Please design the right-hand leg of a bench stand that holds a 0.67 kg laboratory drive. It lies on the bench and bolts to the end of a cross plate.

Measure from the post's axis, which passes through the middle of that plate. The plate's end face is 50 mm wide and 15 mm high, standing on the bench. It has two M6 holes, tapped 14 mm deep, 15 mm in front of and behind the axis and 7.5 mm above the bench.

The drive can hang up to 230 mm in front of the axis, and people lean on it with 20 N. That must not tip the stand forward. The feet have to stand in a tray 340 mm deep. Nothing should stick out of the leg's outer side to catch sleeves or cords. Allow 0.25 kg. Yearly need: 3,000.

The leg has to reach past the drive's axis, so that a hand leaning squarely on it pushes inside the feet. I run it 235 mm forward of the post and 65 mm back: 300 mm in all, inside the 340 mm tray.

Square aluminium bar, 15 mm, matches the height of the plate's end and weighs 0.17 kg; steel would be about 0.5 kg. It is sawn to length, drilled and counterbored. The front 25 mm is bevelled down to 8 mm high.

Two 6.6 mm holes at 30 mm pitch take M6 x 20 socket screws. Their heads are 6 mm high and sit in counterbores 11 mm wide and 6.5 mm deep, so the outer side stays smooth. That leaves 8.5 mm of bar under each head and puts 11.5 mm of screw into the plate, short of the bottom of its 14 mm hole.

The model, in CadQuery:

```python
"""Right leg.

x = 0 is the middle of the bar, 112.5 mm to the right of the post's axis.
y = 0 is level with that axis, the front faces -y, and z = 0 is the bench.
"""

import cadquery as cq

BAR, LEG_L, HEEL, TOE_L, TOE_H = 15, 300, 65, 25, 8
BOLT_PITCH = 30
BOLT_HOLE = 6.6
BOLT_SINK_D, BOLT_SINK = 11, 6.5
side = 1

toe = HEEL - LEG_L
leg = (
    cq.Workplane("YZ")
    .polyline([(toe, 0), (HEEL, 0), (HEEL, BAR), (toe + TOE_L, BAR), (toe, TOE_H)])
    .close()
    .extrude(BAR / 2, both=True)
)

bolt_face = cq.Plane(origin=(side * BAR / 2, 0, BAR / 2), xDir=(0, 1, 0), normal=(side, 0, 0))
leg = (
    leg.copyWorkplane(cq.Workplane(bolt_face))
    .pushPoints([(-BOLT_PITCH / 2, 0), (BOLT_PITCH / 2, 0)])
    .cboreHole(BOLT_HOLE, BOLT_SINK_D, BOLT_SINK)
)

result = leg
```
